- Keeps drizzle and dust out of the joint between a drone's body and its removable canopy.
- The body's rim is flat and twelve-sided. From the centre, its faces stand at 157 mm (at 0°, 60°, 120° and so on), 168 mm (90° and 270°) and 150 mm (30°, 150°, 210°, 330°).
- The rim is 3.5 mm wide. The canopy's edge is 3 mm wide and flush with it outside.
- Six screws, 144 mm from the centre, pull the canopy onto hard seats. A gap of 1.3 mm then remains all round.
- At the nose a lamp fills a 16 mm notch in the rim, flush with its top.
- Must stay on the body when the canopy comes off.
- −10 to 40 °C; 500 needed yearly.

Hard seats fix the gap at 1.3 mm, so the seal only has to fill it without pushing the canopy up between six widely spaced screws. Soft closed-cell foam does that. At 2 mm thick it is squeezed by 0.7 mm, about a third, which leaves room for unevenness in two moulded edges.

The ring follows the rim's outline and covers its whole 3.5 mm, so the canopy's 3 mm edge always lands on foam. The screws pass inside it, so it needs no holes. It runs on over the top of the lamp and closes that notch too.

It is die-cut in one piece from self-adhesive sheet. A closed ring has no butt joint to leak, and the adhesive keeps it on the body.

The part in CadQuery (millimetres):

```python
"""Gasket."""

import math
import cadquery as cq

ARM_FACE, SIDE_FACE, NOSE_FACE = 157, 150, 168
BODY_WALL = 3.5
GASKET_T = 2


def plan(inset=0.0):
    """Corners of the body's twelve-sided outline."""
    reach = [(ARM_FACE if k % 2 == 0 else NOSE_FACE if k % 6 == 3 else SIDE_FACE) - inset for k in range(12)]
    step = math.radians(30)
    corners = []
    for k, (near, far) in enumerate(zip(reach, reach[1:] + reach[:1])):
        along = (far - near * math.cos(step)) / math.sin(step)
        c, s = math.cos(k * step), math.sin(k * step)
        corners.append((near * c - along * s, near * s + along * c))
    return corners


result = (
    cq.Workplane("XY")
    .polyline(plan()).close()
    .polyline(plan(BODY_WALL)).close()
    .extrude(GASKET_T)
)
```
